- Locks a drone's folding arm in its spread position, by hand and without tools. There are four arms on each aircraft, so 800 a year.
- Datum: the arm's hinge pin; x out along the arm, y toward the lever.
- It pivots on an M6 screw at (42, 60), in a 26 mm slot of the fixed bracket, with a 0.5 mm spring washer on each side. The bracket also stops it when 45° open.
- It pulls on a 6 mm steel pin at (68, 58), held by the arm between lugs 35 mm apart, from 3° short of fully spread.
- Pull when shut: at least 1.2 kN, for 100 N at the hand. Vibration mustn't open it.
- The spread arm rests on two M6 stop screws in the bracket, at (20, 35). Turning them sets the pull.
- A separate safety catch, 6 mm thick, turns 20° on a 4 mm pin at (93.2, 60.6) and hooks a 4 mm keeper at (90, 48). Its 4.8 mm spring stands at x = 106.2.
- Dust, spray, some grease.

The lever has to gather the pin, pull hard and stay shut. A hook does all three. Its flank stands 3.8 mm back at the nose. A pin 3° short of home lies 3.4 mm farther from the pivot, so the hook catches it with 0.4 mm to spare. It then closes on a slope of about 2° and passes a crest of 0.02 mm, behind which the pin rests. The crest is low because the parts are stiff, and a higher one would give away the pull.

From pivot to tip it is 131 mm, so 100 N gives 13 N m. I estimate 1.5 kN at the pin, to be tested.

It is profiled from 6061-T6 plate and hard-anodised, since the hook rubs on steel. It is 34 mm wide between the lugs, 24.8 mm at the pivot and 18 mm at the tip. A rounded heel meets the bracket at 45°. A 7 mm slot holds the catch, with a pocket for its spring.

CAD program (FreeCAD, mm):

```python
"""Latch lever."""

import FreeCAD as App
import Part
from FreeCAD import Vector
from math import atan2, cos, degrees, hypot, radians, sin, tan

dowel_play = 0.03
lever_pivot = (42, 60)
latch_pin = (68, 58)
latch_pin_d = 6
hook_flank = [(0, 0), (-4, -0.02), (-10, 0.08), (-14, 0.4), (-22, 1.6), (-30, 3.5), (-35, 5.5)]
keeper_pin = (90, 48)
keeper_d = 4
keeper_notch = 5.8
catch_slot = 7
catch_reach = 13
catch_tail = 23
catch_open = 20
spring_x = 13
spring_d = 4.8
spring_fitted = 16
lever_h, lever_tongue, lever_tip, lever_taper = 34, 24.8, 18, (95, 150)
lever_heel, heel_r, heel_angle = 16, 4, 125


def outline(*points):
    """A face in the XY plane through (x, y) or (x, y, corner radius)."""
    spans = []
    for i, point in enumerate(points):
        p = Vector(point[0], point[1], 0)
        if len(point) == 2:
            spans.append((p,))
            continue
        before, after = points[i - 1], points[(i + 1) % len(points)]
        a = (Vector(before[0], before[1], 0) - p).normalize()
        b = (Vector(after[0], after[1], 0) - p).normalize()
        r, half = point[2], a.getAngle(b) / 2
        spans.append((p + a * (r / tan(half)), p + (a + b).normalize() * (r / sin(half) - r), p + b * (r / tan(half))))
    edges = []
    for i, span in enumerate(spans):
        if len(span) == 3:
            edges.append(Part.Arc(*span).toShape())
        following = spans[(i + 1) % len(spans)][0]
        if (following - span[-1]).Length > 1e-6:
            edges.append(Part.LineSegment(span[-1], following).toShape())
    return Part.Face(Part.Wire(edges))


def plate(face):
    """A face in the XY plane drawn out both ways to the full width of the lever."""
    return face.translated(Vector(0, 0, -lever_h / 2)).extrude(Vector(0, 0, lever_h))


def slab(face, start, end):
    """A face laid on the XZ plane and drawn out along Y."""
    laid = face.rotated(Vector(0, 0, 0), Vector(1, 0, 0), 90)
    return laid.translated(Vector(0, start, 0)).extrude(Vector(0, end - start, 0))


def pin(centre, d):
    return Part.makeCylinder(d / 2, lever_h, Vector(centre[0], centre[1], -lever_h / 2))


def spun(x, y, angle):
    return App.Rotation(Vector(0, 0, 1), angle).multVec(Vector(x, y, 0))


def about_pivot(r, angle):
    return Vector(lever_pivot[0], lever_pivot[1], 0) + spun(r, 0, angle)


def arc(*points):
    return Part.Arc(*points).toShape()


heel_at = (lever_pivot[0] + lever_heel * cos(radians(heel_angle)), lever_pivot[1] + lever_heel * sin(radians(heel_angle)))
(hook_r, hook_angle), (keeper_r, keeper_angle) = (
    (hypot(x - lever_pivot[0], y - lever_pivot[1]), degrees(atan2(y - lever_pivot[1], x - lever_pivot[0])))
    for x, y in (latch_pin, keeper_pin))
catch_pivot = Vector(keeper_pin[0], keeper_pin[1], 0) + spun(0, catch_reach, keeper_angle)
catch_floor = catch_pivot.y + spun(catch_tail, -1, -catch_open).y
catch_way = (keeper_pin[0] - 14, keeper_pin[0] + 1, catch_pivot.x + catch_tail + 5)  # the slot begins, gets its floor, ends
spring_seat = (catch_pivot.x + spring_x, catch_pivot.y + 0.5 - spring_fitted)


def make_latch_lever():
    """Its greased hook gathers the arm's pin from 3 degrees short, draws it in on a shallow ramp, and passes a low crest, behind which it stays shut.
    The stop screws are set until it shuts with 100 N at the tip; it then pulls with an estimated 1.5 kN, and the catch drops under the keeper."""
    (a, b), pin_r = lever_pivot, latch_pin_d / 2

    def flank(angle, back):
        return about_pivot(hook_r + pin_r + back, hook_angle + angle)

    body = outline((a, b - 9), (58, 49, 4), (66, 41), (134, 41, 20), (152, 46, 20), (173, 55, 1.5), (171, 59.5, 1.5), (150, 51, 20), (134, 53, 30),
                   (88, 69, 40), (62, 73, 30), (a, b + 9))
    heel = outline((a, b - 9), (a + lever_heel + 1.2, b - 3.8), (a + lever_heel + 1.2, b + 3.8), (a, b + 9))
    heel = heel.rotated(Vector(a, b, 0), Vector(0, 0, 1), heel_angle)
    lever = plate(body).fuse([pin(lever_pivot, 18), pin(heel_at, 2 * heel_r), plate(heel)]).removeSplitter()
    corner = min(lever.Edges, key=lambda e: (e.CenterOfMass - Vector(a + 2, b + 9.5, 0)).Length)
    lever = lever.makeFillet(10, [corner])

    throat = about_pivot(hook_r - pin_r - 0.2, hook_angle)
    inner = about_pivot(hook_r - 5, hook_angle - 45)
    edges = [arc(flank(*p), flank((p[0] + q[0]) / 2, (p[1] + q[1]) / 2), flank(*q)) for p, q in zip(hook_flank, hook_flank[1:])]
    edges.append(Part.LineSegment(flank(*hook_flank[-1]), inner).toShape())
    edges.append(Part.LineSegment(inner, throat).toShape())
    edges.append(arc(throat, about_pivot(hook_r, hook_angle + degrees((pin_r + 0.05) / hook_r)), flank(0, 0)))
    hook = Part.Face(Part.Wire(edges))

    first, middle, last = (keeper_angle + turn for turn in (3, -5, -13))
    half = keeper_notch / 2
    outer_r, inner_r = keeper_r + half, keeper_r - half
    notch = Part.Face(Part.Wire([
        arc(about_pivot(outer_r, first), about_pivot(outer_r, middle), about_pivot(outer_r, last)),
        arc(about_pivot(outer_r, last), about_pivot(keeper_r, last) + spun(0, -half, last), about_pivot(inner_r, last)),
        arc(about_pivot(inner_r, last), about_pivot(inner_r, middle), about_pivot(inner_r, first)),
        arc(about_pivot(inner_r, first), about_pivot(keeper_r, first) + spun(0, half, first), about_pivot(outer_r, first)),
    ]))
    for tool in (plate(hook), plate(notch), pin(lever_pivot, 6.1), pin(catch_pivot, keeper_d + dowel_play)):
        lever = lever.cut(tool)

    side = [(0, lever_tongue / 2), (a + 12, lever_tongue / 2), (a + 12, lever_h / 2), (lever_taper[0], lever_h / 2), (lever_taper[1], lever_tip / 2), (180, lever_tip / 2)]
    lever = lever.common(slab(outline(*side, *[(x, -z) for x, z in reversed(side)]), 0, 100))

    # The slot for the catch, and the pocket for its spring
    start, z = catch_way[0], catch_slot / 2
    for end, floor in ((catch_way[1], 0), (catch_way[2], catch_floor)):
        lever = lever.cut(slab(outline((start, -z, 3.2), (end, -z, 3.2), (end, z, 3.2), (start, z, 3.2)), floor, 100))
    lever = lever.cut(Part.makeCylinder((spring_d + 0.4) / 2, catch_floor - spring_seat[1], Vector(spring_seat[0], spring_seat[1], 0), Vector(0, 1, 0)))
    return lever.removeSplitter()


result = make_latch_lever()
Part.show(result)
```
